A laser scanner that guards the front of a hire robot stands on this part, which shows above the robot's hood and gets knocked and hosed. The scanner weighs 1.0 kg, is 116 mm across, and has four M5 threads, 10 deep, at x ±27, y ±24 from its axis. Two plugs reach 14 mm below its base near the axis, and their 5 mm leads go down through a 25 mm port in a 3 mm metal stand, whose top lies 60 mm under the scanner's base. The stand has 5.5 mm holes in line with the threads, open from below. The scanner must stay level for years, because its beam is its safety function. 120 are made a year.

A painted part would soon show chips here, so the pedestal is milled from acetal that is grey all through. At 120 a year a mould isn't worth its price.

Acetal creeps under a clamped screw, and the scanner would slowly lean. The four screw holes are therefore 9.92 mm, for 10 mm metal sleeves pressed in over the full 60 mm height. Long M5 screws from below then clamp metal only.

The outline starts as the scanner's own 116 mm circle and runs back into a tail of 42 mm radius, 52 mm behind the axis. Inside, the block is hollowed from below to a 6 mm wall and a 6 mm top, with 14 mm ribs that tie each sleeve to the wall. Inner corners are rounded to 8.5 mm, so a stout cutter can reach down the deep pocket. A 52 mm hole in the top clears both plugs and their leads. The upper edge has a 1 mm chamfer.

The part in build123d (millimetres):

```python
"""Lidar pedestal. The origin lies on the scanner's axis at the stand's top, 60 under the scanner's base; z points up, x back toward the tail."""

import math
from functools import cache
from build123d import *

EDGE = 0.5  # lead-in at the top of each sleeve's hole


def polar(r, degrees):
    return r * math.cos(math.radians(degrees)), r * math.sin(math.radians(degrees))


def grid(xs, ys):
    return [(x, y) for x in xs for y in ys]


def both(v, about=0):
    return about - v, about + v


LIDAR_R = 58
LIDAR_SCREWS = grid(both(27), both(24))
PEDESTAL_H, PEDESTAL_TAIL, PEDESTAL_BORE = 60, (52, 42), 52  # tail: how far behind the axis, radius
PEDESTAL_WALL, PEDESTAL_RIB, PEDESTAL_CORNER = 6, 14, 8.5  # it is hollow but for a rib round each screw
LIDAR_SLEEVE, LIDAR_SLEEVE_GRIP = (5.3, 10, PEDESTAL_H), 0.08  # pressed into the ribs, so that the screws clamp no plastic
DOWN = (Align.CENTER, Align.CENTER, Align.MAX)
Z = Vector(0, 0, 1)


def on_top(points, z=0):
    return [Pos(x, y, z) for x, y in points]


def teardrop(r1, r2, span, x=0):
    """Two circles a span apart along x, and all between them."""
    a = math.degrees(math.acos((r1 - r2) / span))
    (x1, y1), (x2, y2) = polar(r1, a), polar(r2, a)
    p, q, r, s = (x + x1, y1), (x + x1, -y1), (x + span + x2, -y2), (x + span + x2, y2)
    return Face(Wire([Edge.make_three_point_arc(p, (x - r1, 0), q), Edge.make_line(q, r), Edge.make_three_point_arc(r, (x + span + r2, 0), s), Edge.make_line(s, p)]))


def drilled(places, d, depth):
    with Locations(*places):
        Cylinder(d / 2, depth, align=DOWN, mode=Mode.SUBTRACT)


def pedestal_outline(more=0, x=0):
    return teardrop(LIDAR_R + more, PEDESTAL_TAIL[1] + more, PEDESTAL_TAIL[0], x)


PEDESTAL_EDGE = 1


def pedestal_room():
    with BuildSketch() as room:
        add(pedestal_outline(-PEDESTAL_WALL))
        rim = room.face().outer_wire()
        for x, y in LIDAR_SCREWS:
            add(Pos(x, y) * Rot(0, 0, math.degrees(math.atan2(y, x))) * teardrop(PEDESTAL_RIB / 2, PEDESTAL_RIB / 2, LIDAR_R), mode=Mode.SUBTRACT)
        fillet([v for v in room.vertices() if rim.distance_to(v) < 0.01 and min(v.distance_to(end) for end in rim.vertices()) > 0.01], PEDESTAL_CORNER)
    return room.face()


@cache
def make_lidar_pedestal():
    with BuildPart() as pedestal:
        extrude(pedestal_outline(), PEDESTAL_H, dir=Z)
        chamfer(pedestal.edges().group_by(Axis.Z)[-1], PEDESTAL_EDGE)
        drilled([Pos(0, 0, PEDESTAL_H)], PEDESTAL_BORE, PEDESTAL_H)
        drilled(on_top(LIDAR_SCREWS, PEDESTAL_H), LIDAR_SLEEVE[1] - LIDAR_SLEEVE_GRIP, PEDESTAL_H)
        with Locations(*on_top(LIDAR_SCREWS, PEDESTAL_H)):
            Cone(LIDAR_SLEEVE[1] / 2 - EDGE, LIDAR_SLEEVE[1] / 2 + EDGE, 2 * EDGE, align=DOWN, mode=Mode.SUBTRACT)
        extrude(pedestal_room(), PEDESTAL_H - PEDESTAL_WALL, dir=Z, mode=Mode.SUBTRACT)
    return pedestal.part


result = make_lidar_pedestal()
```
